The back wall of a vehicle-mounted dock carries its connections and fans. Dimensions are from the panel's centre, x to the right as seen from inside, z up.

- Frame opening: 660 × 540 mm. M4 threads at x ±161, z ±254 and at x ±314, z ±239.
- Two 120 mm fans inside at x ±70, z +30, each with four M4 screws on a 105 mm square. Fingers must stay out of the blades.
- Supply inlet at x -220, z -120: body 55 mm, four M5 on a 60 mm square.
- Three standard 22 mm panel devices at x 220: z +180, +120 and -50.
- M6 earth stud at x 280, z -200.

It stands in rain and gets knocked. The fans are IP55 and the cabinets inside IP65. The dock has a tight weight limit. 24 a year.

Every feature is a hole in a flat sheet, so one laser program makes the whole panel, and a moved connector costs only an edited file. I use 2 mm 5052, which resists weather and weighs about 1.8 kg; the same sheet in steel would weigh over 5.

The blank is 659 × 539 mm, leaving 0.5 mm all round in the frame. Eight 4.5 mm holes take the M4 screws.

The fan guards are cut into the panel itself, so no separate grilles are needed. Each has eleven slots 4 mm high with 5 mm bars between, inside a 112 mm circle. The slots leave about 4,000 mm² open, a little under half the fan's own passage.

Fingertips set the slots' height. Nine slots of 6 mm would leave about 4,900 mm² open, but ISO 13857 asks for 10 mm between a 6 mm slot and the blades, and these run only a few millimetres behind the 2 mm sheet. A 4 mm slot needs only 2 mm of distance, which the sheet's own thickness gives.

The inlet gets a 56 mm hole and the three devices 22.3 mm holes. The earth stud has a 6.6 mm hole.

The part in CadQuery (millimetres):

```python
"""Rear panel, drawn lying: the brief's z runs along Y, and the inside faces up. In the constants, the heights of fans, inlet, devices and earth stud are from the dock's foot, 300 below the panel's centre."""

import math
import cadquery as cq

CLEAR = {3: 3.4, 4: 4.5, 5: 5.5, 6: 6.6, 8: 9, 10: 11}
DOCK, DOCK_H, PROFILE = 720, 600, 30
DOCK_IN = DOCK / 2 - PROFILE
PANEL_T = 2
PANEL_GAP = 0.5
PANEL_EDGE = 16
PANEL_BOLT = (161, 239)
BOND_X = -280
BOND_Z = 100
FAN_AT, FAN_BOLT, INLET_AT, INLET_BOLT, BUTTONS_AT = ((-70, 330), (70, 330)), 52.5, (-220, 180), 30, ((220, 480), (220, 420), (220, 250))
RAIL_L, CORNER_POST_L = 2 * DOCK_IN, DOCK_H - 2 * PROFILE
PANEL_X, PANEL_Z = RAIL_L / 2 - PANEL_EDGE, CORNER_POST_L / 2 - PANEL_EDGE
PANEL_HOLES = [(sx * x, sz * z) for x, z in ((PANEL_BOLT[0], PANEL_Z), (PANEL_X, PANEL_BOLT[1])) for sx in (-1, 1) for sz in (-1, 1)]


def panel_blank(earth_x):
    return (
        cq.Workplane("XY")
        .box(RAIL_L - 2 * PANEL_GAP, CORNER_POST_L - 2 * PANEL_GAP, PANEL_T, centered=(True, True, False))
        .edges("|Z").fillet(1)
        .faces(">Z").workplane(origin=(0, 0, 0))
        .pushPoints(PANEL_HOLES).hole(CLEAR[4])
        .pushPoints([(earth_x, BOND_Z - DOCK_H / 2)]).hole(CLEAR[6])  # earth stud
    )


def square_of(half, x, y):
    return [(x + half, y + half), (x - half, y + half), (x - half, y - half), (x + half, y - half)]


panel = panel_blank(-BOND_X)

fans = [(x, z - DOCK_H / 2) for x, z in FAN_AT]
for x, y in fans:
    panel = panel.pushPoints(square_of(FAN_BOLT, x, y)).hole(CLEAR[4])
for row in range(-5, 6):  # slots 4 high keep fingertips from the blades
    length = round(2 * math.sqrt(56 ** 2 - (9 * abs(row) + 2) ** 2))
    panel = panel.pushPoints([(x, y + 9 * row) for x, y in fans]).slot2D(length, 4).cutThruAll()

inlet = (INLET_AT[0], INLET_AT[1] - DOCK_H / 2)
panel = (
    panel
    .pushPoints([inlet]).hole(2 * 28)
    .pushPoints(square_of(INLET_BOLT, *inlet)).hole(CLEAR[5])
    .pushPoints([(x, z - DOCK_H / 2) for x, z in BUTTONS_AT]).hole(22.3)  # for 22 mm panel devices
)

result = panel
```
